When the power fails, someone turns this gear with a 6 mm hexagon key to work the valve. At other times it is just one gear in the motor's train, at about 470 rpm.

Heights start at the gear's back face, which runs on a shim. Two 25-tooth gears mesh with it, each 38.5 mm from its axis: module 1, 20°, from 0 to 10 mm high. Its fixed axle is 8 mm thick and ends at 9.5 mm. A ring on the cover, 26 mm inside, stops the gear from rising past 10.6 mm.

A 15 × 26 × 7 mm shaft seal sits in the cover, with its lip about 16 mm up. The cover's outer face is at 24.3 mm. The rubber cap over the opening is hollow, 16 mm across, up to 26 mm.

The key's arm is 128 mm and the hand may push with 100 N, so allow for 12.8 N m. The case is greased. Quantity: 2,000 a year.

The key has to reach the gear from outside while a seal runs on it, so gear, seal track and socket are one piece. It is turned from 42CrMo4 bar, hobbed and nitrided, which also gives the seal lip a hard track.

Centres of 38.5 mm with 25-tooth neighbours call for 52 teeth. At 12.8 N m they carry 12.8 / 0.026 = 492 N. With a form factor of 0.41 that is 492 / (10 × 1 × 0.41) = 120 MPa at the root.

The 15 mm hub ends at 23.5 mm, just inside the cover's face, where the key finds it easily. Its end tapers over 2 mm so that the seal's lip slides on unharmed.

Nothing uncouples the motor while the key is in. If the power returns then, the key's 128 mm arm whirls round at about 470 rpm and can injure the hand. The supply must be locked off before the key goes in. The cover's designer is asked for a 50 × 30 mm label on the flat beside the opening that says so.

The socket is 6.1 mm across flats and 12.5 mm long. Its 6.2 mm pilot hole leaves only the corners to broach. Below it, a 12 mm bore takes a bronze bush for the axle. That bore runs 1 mm into the hub, where the thinnest ring, 12 to 15 mm, sees 33 MPa of torsion.

If the socket opened into that bore, water and grease could get past the seal through the hub and round the axle. A steel disc, 12 mm across and 1 mm thick, therefore closes the bore's inner end, from 10 to 11 mm up, 0.5 mm clear of the axle. It is glued in all round after nitriding, whose heat would destroy the glue, and before the bush goes in. The bush then backs its rim against the push of the key.

The model, in build123d, draws the disc as one with the gear:

```python
"""Hand gear."""

from math import acos, cos, degrees, pi, radians, sin, tan
from build123d import *

HAND_SEAL = (15, 26, 7)
KEY_AF = 6
SPUR_M = 1
SPUR_W = 10
SPUR_LASH = 0.08
HAND_Z = 52
BUSH = (8, 12, 10)
DISC_T = 1  # steel disc between the bush and the socket
CUT = Mode.SUBTRACT


def polar(r, angle):
    return r * cos(radians(angle)), r * sin(radians(angle))


def level(z, way=1):
    return Plane((0, 0, z), (1, 0, 0), (0, 0, way))


def spin(profile, plane=Plane.XY, mode=Mode.ADD):
    """Revolves (radius, height) corners about the plane's normal; a third number rounds that corner."""
    with BuildSketch(Plane(plane.location * Plane.XZ.location)) as section:
        Polygon(*[p[:2] for p in profile], align=None)
        for r, z, radius in (p for p in profile if len(p) == 3):
            fillet(section.vertices().sort_by_distance((r, z, 0))[0], radius)
    revolve(section.sketch, Axis(plane.origin, plane.z_dir), mode=mode)


def turned(outside, inside=None):
    """A round piece from its outside and its bore, both listed upward."""
    with BuildPart() as piece:
        spin(outside + (inside or [(0, outside[0][1]), (0, outside[-1][1])])[::-1])
    return piece.part


def toothed(module, teeth, backlash):
    """Outline of a 20 degree involute gear, a tooth on +X."""
    pitch, step = module * teeth / 2, 360 / teeth
    base, root, tip = pitch * cos(radians(20)), pitch - 1.25 * module, pitch + module

    def involute(r):
        return tan(acos(base / r)) - acos(base / r)

    def flank(r, side, turn=0):
        return polar(r, turn + side * degrees((pi * module / 2 - backlash) / (2 * pitch) + involute(pitch) - involute(max(r, base))))

    start = max(base, root)
    with BuildLine() as tooth:
        for side in (-1, 1):
            Spline(*[flank(start + (tip - start) * share, side) for share in (0, 0.15, 0.5, 1)])
            if root < base:
                Line(flank(root, side), flank(base, side))
        RadiusArc(flank(tip, -1), flank(tip, 1), -tip)
        RadiusArc(flank(root, 1), flank(root, -1, step), -root)
    return Face(Wire([edge.rotate(Axis.Z, k * step) for k in range(teeth) for edge in tooth.edges()]))


HAND_HUB = (HAND_SEAL[0], 23.5)
HAND_OUT = [(HAND_HUB[0] / 2, SPUR_W), (HAND_HUB[0] / 2, HAND_HUB[1] - 2), (HAND_HUB[0] / 2 - 1, HAND_HUB[1])]


def spur(teeth, bore):
    with BuildPart() as gear:
        extrude(toothed(SPUR_M, teeth, SPUR_LASH), SPUR_W, dir=(0, 0, 1))
        Hole(bore / 2)
    return gear.part


with BuildPart() as gear:
    add(spur(HAND_Z, BUSH[1]))
    add(turned(HAND_OUT))
    with BuildSketch(level(SPUR_W + DISC_T)):  # the socket ends at the disc, which is glued in after nitriding
        Circle(KEY_AF / 2 + 0.1)
        RegularPolygon(KEY_AF / 2 + 0.05, 6, major_radius=False)
    extrude(amount=HAND_HUB[1], mode=CUT)

result = gear.part
```
